Two upright air ducts flank an oven's chamber. Each needs its front end shut so that the cooling air reaches the blower. We need 4,000 a year, two per oven.

Sizes are from the chamber-side face of the duct's inner wall (x, outward) and that wall's front end (y, rearward).

- The duct is 403.5 high between floor and deck.
- The casing's inner face is at x 77; the casing slides past during assembly.
- Just inside the casing, the oven's base turns up to 14.5 above the floor. The inner face of this edge is at x 75.5.
- The inner wall is 1.5 thick. At its top a flange turns 26 away from the duct.
- On the right side only, a grommet with a 28 mm rim sits in the inner wall at y 24, 274.5 above the floor.
- A cable bundle passes through the new part at x 42, half-way up, in a grommet for a 24 mm hole.
- Only the blower's slight suction loads it.

With almost no load, this is a question of closing the gap and clearing the neighbours. The part is an angle of 1.5 mm stainless 430, laser cut and folded once.

The face reaches x 76, which leaves 1 mm to the sliding casing. Its bottom 16 mm stop at x 73, 2.5 mm clear of the base's upturned edge, and its top 16 mm match them. It stands 3 mm ahead of the inner wall, and a 24 mm flange turns back along that wall's chamber side, lapping it by 21 mm for spot welds. Foil tape closes the seams with the floor, the deck and the inner wall. It can't close the gap to the casing, which slides on afterwards, so about 5 cm² stays open there. As drawn, then, the part doesn't quite shut the duct. A full-height strip of soft silicone foam, 15 mm wide and 5 mm thick, must be added: stuck to the rear of the face once the part is in place, reaching x 79, so that the casing squeezes it by 2 mm.

The flange stops 16 mm short of the top, where the inner wall's own flange would be in its way. It stops 16 mm short at the bottom too, so the same piece, turned upside down, fits the other side.

A 32 mm cut bites into the flange's edge round the inner wall's grommet, 2 mm clear of the rim. The bundle's 24 mm hole sits at mid-height, so it is right either way up.

The model, in CadQuery:

```python
"""Bay wall, the way up that it has on the right side.

x is as in the brief. y 0 is the rear of the face, 3 mm ahead of the inner wall's front end; z 0 is half-way up the duct.
"""

import cadquery as cq

SKIN = 1
CHASSIS = 1.5
WIDTH = 700
SIDE = WIDTH / 2
FLOOR_Z = 64
DECK_Z = 469
FLOOR_TOP = FLOOR_Z + CHASSIS
TRAY_X, TRAY_Y, TRAY_L, TRAY_H = 272, 418, 276, DECK_Z - FLOOR_TOP
BAY_Y = TRAY_Y - TRAY_L / 2 - 3

reach = SIDE - SKIN - 1 - TRAY_X

wall = (
    cq.Workplane("XY")
    .workplane(offset=16 - TRAY_H / 2)
    .polyline([(reach, 0), (0, 0), (0, 24), (-CHASSIS, 24), (-CHASSIS, -CHASSIS), (reach, -CHASSIS)])
    .close()
    .extrude(TRAY_H - 32)
)
wall = wall.edges(cq.selectors.NearestToPointSelector((0, 0, 0))).fillet(CHASSIS)
wall = wall.edges("|Z and <X and <Y").fillet(2 * CHASSIS)

web = cq.Workplane("XY").box(reach - 6, CHASSIS, TRAY_H).translate((reach / 2, -CHASSIS / 2, 0))
wall = wall.union(web)

grommet = cq.Workplane("XZ", origin=(42, 0, 0)).circle(24 / 2).extrude(4.5, both=True)
wall = wall.cut(grommet)

# the flange clears the rim of the grommet in the duct's inner wall (the "tray" of the names above)
clearance = (
    cq.Workplane("YZ", origin=(0, TRAY_Y - 114 - BAY_Y, 340 - FLOOR_TOP - TRAY_H / 2))
    .circle(32 / 2)
    .extrude(4.5, both=True)
)
wall = wall.cut(clearance)

result = wall
```
